- Spindle of a small fan motor, which turns in two ball bearings.
- Datum: outer face of the lower bearing, z = 0, z toward the rotor.
- Bearings: 3 mm bore, at z 0 to 3 and 12 to 15. A 2.4 N spring must be able to slide the inner rings along.
- Retaining ring: DIN 6799 size 1.9, 0.5 mm thick, lies against the lower inner ring at z -0.5 to 0.
- Rotor bush: bore 2.97 mm H6, z 18 to 22, pressed on as the only hold.
- An identical motor faces this one; their common plane is at z = -2 and must not be crossed.
- 15,800 rpm, day and night for five years.
- 600,000 a year.

Two fits pull against each other: the bearings must slide and the bush must grip. One diameter of 2.99 mm h5 does both. It is just under the 3 mm bearing bore and 0.010 to 0.020 mm over the bush's. With no steps, the shaft can be ground centreless in one pass.

Stainless 420 is chosen because it hardens, so the sliding inner rings do not mark it, and it needs no plating. The groove is cut while the steel is soft.

That groove is 1.9 mm across and 0.6 mm wide, which gives the 0.5 mm ring 0.1 mm of play. It starts at the bearing's face, so the ring bears on the inner ring. One millimetre of shaft remains below it.

The ends lie at z = -1.6 and 22, flush with the bush, for a length of 23.6 mm. The lower end stays 0.4 mm short of the common plane. Chamfers of 0.2 mm lead into bush and bearings.

CAD program (FreeCAD, mm):

```python
"""Shaft. Here z = 0 is the common plane of the two motors, so the brief's datum lies at z = 2."""

import FreeCAD as App
import Part
from FreeCAD import Vector

PLAY = 0.1
BEARING_BORE = 3
BEARING_Z = (2, 14)
SHAFT_D, SHAFT_Z0, SHAFT_Z1 = BEARING_BORE - 0.01, 0.4, 24  # the inner rings slide, so that the spring can preload them
EDGE = 0.2
CLIP_GROOVE_D = 1.9
CLIP_T = 0.5


def ring(outer_d, inner_d, z, height):
    outer = Part.makeCylinder(outer_d / 2, height, Vector(0, 0, z))
    inner = Part.makeCylinder(inner_d / 2, height, Vector(0, 0, z))
    return outer.cut(inner)


shaft = Part.makeCylinder(SHAFT_D / 2, SHAFT_Z1 - SHAFT_Z0, Vector(0, 0, SHAFT_Z0))
shaft = shaft.makeChamfer(EDGE, [e for e in shaft.Edges if isinstance(e.Curve, Part.Circle)])
shaft = shaft.cut(ring(SHAFT_D + 1, CLIP_GROOVE_D, BEARING_Z[0] - CLIP_T - PLAY, CLIP_T + PLAY))

result = shaft
Part.show(result)
```
